Each finger of a prosthetic hand needs a housing that joins its motor, worm gear and hinge to the palm. From the finger's axle (y), x points to the back of the hand and z along the straight finger. A wheel 15.2 mm across and 9.9 over its hubs turns on the axle, in two bushes of 8 mm with 10 × 0.5 flanges. A brass shear pin, 2 mm thick and 10 long, crosses the axle at y = 3.5 and lets the wheel drive the finger; once sheared, it must be driven out for a new one. The worm's axis lies at x = 10, between 7.5 mm thrust guides that end at z = ±7.1; below them the motor screws in with an M8 × 0.5 nose, its face at z = −11 under a 0.2 mm shim. The palm's seat is at x = −3, in a 15.06 mm channel, with an M3 screw at z = −18. The finger's cheeks are 15.5 mm apart. A 2.5 mm link hangs on a 2 mm pin at x = 4, z = 11, and the open finger needs a stop. Worm thrust is 214 N, and 630 N when forced. 600 a year.

Gear centres, bearings and motor thread must agree closely, so one block of 7075-T6 holds them all, milled and anodised.

- **Width:** 15 mm, for the channel and the cheeks. A 10.2 mm pocket for the wheel leaves walls of 2.4 mm, which hold the bushes.
- **Pocket:** open toward the palm side, so that the wheel goes in sideways. Its depth is stepped and keeps at least 0.1 mm from the wheel's rim.
- **Worm bore:** 7.5 mm, closed at z = 7.1, where the upper guide seats. The motor's nose backs the lower one, so thrust stays within the housing.
- **Guard:** a round back of 16.5 mm radius covers the gear. Its end, a flat face at x = −2.5, stops the open finger. A 2.8 mm slot through it passes the link.
- **Tail:** 6.7 mm thick, threaded M3 for the palm's screw. A 2 mm hole along it lets a punch reach the wheel's cross pin.

The model, in CadQuery:

```python
"""Knuckle."""

import math
import cadquery as cq

MODULE = 0.5
TEETH = 28
WORM_PD = 6
WHEEL_R = MODULE * TEETH / 2
WORM_X = WHEEL_R + WORM_PD / 2
GUIDE_D = 7.5
GUIDE_END = 7.1
NOSE_D = 8
NOSE_PITCH = 0.5
NOSE_THREAD_END = 2 * NOSE_PITCH - GUIDE_END  # two pitches past the nose
BUSH_D = 8
BUSH_FLANGE = 10
BUSH_FLANGE_W = 0.5
FLANGE_ROOM = BUSH_FLANGE + 0.3
DOG_Z = 3.5
KNUCKLE_W, GUARD_R, GUARD_EDGE, GUARD_END, HEAD_R, KNUCKLE_BACK, GUARD_BLEND = 15, 16.5, 4, -2.5, 9.5, 15.2, 8
MOTOR_Z = -11
STEP_Z = -13
TAIL_Z = -26
SEAT_X = -3
TAIL_X = 3.7
MOUNT_Z = -18
SHIM_T = 0.2  # picked from 0.1 to 0.3, to leave the worm 0.03 to 0.08 of end play
MOTOR_FACE = MOTOR_Z + SHIM_T
POCKET_W, POCKET_HALF, POCKET_X, MESH_HALF, MESH_X, POCKET_R = 10.2, 8.3, 5.3, 6.2, 7.7, 2.1
DRIFT_D, DRIFT_X, DRIFT_END = 2, 1.3, 14.5  # a punch through the tail drives the cross pin out into this recess
LINK_PIVOT = (4, 11)
LINK_SLOT = 2.8
LINK_SLOT_X = 7.8
PIN_D = 2
PIN_Y = -5
PIN_FLOOR = PIN_Y - 0.8
LEAD_IN = 0.3  # chamfer at the mouth of a bore


def turned(point, angle):
    c, s = math.cos(math.radians(angle)), math.sin(math.radians(angle))
    return (point[0] * c - point[1] * s, point[0] * s + point[1] * c)


def block(x, y, z):
    return (
        cq.Workplane("XY")
        .box(x[1] - x[0], y[1] - y[0], z[1] - z[0], centered=False)
        .translate((x[0], y[0], z[0]))
    )


half = KNUCKLE_W / 2

# The side view of a knuckle, before its steps are cut
start = (KNUCKLE_BACK, -math.sqrt(GUARD_R**2 - KNUCKLE_BACK**2))
part = (
    cq.Workplane("XZ")
    .moveTo(-HEAD_R, 0)
    .lineTo(-HEAD_R, TAIL_Z)
    .lineTo(KNUCKLE_BACK, TAIL_Z)
    .lineTo(*start)
    .threePointArc((GUARD_R, 0), turned((GUARD_R, 0), 104))
    .lineTo(*turned((HEAD_R, 0), 119))
    .threePointArc(turned((HEAD_R, 0), 149.5), (-HEAD_R, 0))
    .close()
    .extrude(half, both=True)
    .edges(cq.selectors.NearestToPointSelector((start[0], 0, start[1])))
    .fillet(GUARD_BLEND)
)
part = part.faces("|Y").edges().filter(lambda e: e.Center().x > 8).fillet(GUARD_EDGE)
# Lead-in for the fork that goes over the head
part = (
    part.faces("|Y")
    .edges("%CIRCLE")
    .filter(lambda e: abs(e.radius() - HEAD_R) < 0.01)
    .chamfer(LEAD_IN)
)

# Seat on the chassis, motor face, end of the guard
part = (
    part.cut(block((-20, SEAT_X), (-10, 10), (-30, STEP_Z)))
    .cut(block((TAIL_X, 20), (-10, 10), (-30, MOTOR_FACE)))
    .cut(block((-20, GUARD_END), (-10, 10), (POCKET_HALF, 20)))
)

# Pocket for the wheel, in four depths
for floor, low, high in (
    (GUARD_END, -POCKET_HALF, 20),
    (DRIFT_X, -POCKET_HALF, DRIFT_END),
    (POCKET_X, -POCKET_HALF, POCKET_HALF),
    (MESH_X, -MESH_HALF, MESH_HALF),
):
    pocket = (
        cq.Workplane("YZ", origin=(floor, 0, (low + high) / 2))
        .rect(POCKET_W, high - low)
        .extrude(-20)
        .edges("|X")
        .fillet(POCKET_R)
    )
    part = part.cut(pocket)
part = part.cut(cq.Workplane("XY", origin=(0, DOG_Z, TAIL_Z)).circle(DRIFT_D / 2).extrude(-TAIL_Z))

# Seats of the bushes, H7
flange_y = half - BUSH_FLANGE_W
bushes = (
    cq.Workplane("XY")
    .polyline([
        (0, 0),
        (BUSH_D / 2, 0),
        (BUSH_D / 2, flange_y - LEAD_IN),
        (BUSH_D / 2 + LEAD_IN, flange_y),
        (FLANGE_ROOM / 2, flange_y),
        (FLANGE_ROOM / 2, half),
        (0, half),
    ])
    .close()
    .revolve(360, (0, 0), (0, 1))
    .mirror("XZ", union=True)
)
part = part.cut(bushes)

# Bore for worm and guides, the motor's thread, the mounting screw
worm_bore = (
    cq.Workplane("XZ", origin=(WORM_X, 0, 0))
    .polyline([
        (0, MOTOR_FACE),
        (NOSE_D / 2 + LEAD_IN, MOTOR_FACE),
        (NOSE_D / 2, MOTOR_FACE + LEAD_IN),
        (NOSE_D / 2, NOSE_THREAD_END),
        (GUIDE_D / 2, NOSE_THREAD_END),
        (GUIDE_D / 2, GUIDE_END),
        (0, GUIDE_END),
    ])
    .close()
    .revolve(360, (0, 0), (0, 1))
)
part = part.cut(worm_bore)
part = part.cut(cq.Workplane("YZ", origin=(SEAT_X, 0, MOUNT_Z)).circle(3 / 2).extrude(TAIL_X - SEAT_X))

link_slot = (
    cq.Workplane("YZ", origin=(LINK_SLOT_X, 0, POCKET_HALF + 9.3))
    .slot2D(20, LINK_SLOT, 90)
    .extrude(-20)
)
link_pin = (
    cq.Workplane("XZ", origin=(LINK_PIVOT[0], PIN_FLOOR, LINK_PIVOT[1]))
    .circle(PIN_D / 2)
    .extrude(PIN_FLOOR - half)
)
part = part.cut(link_slot).cut(link_pin)

result = part
```
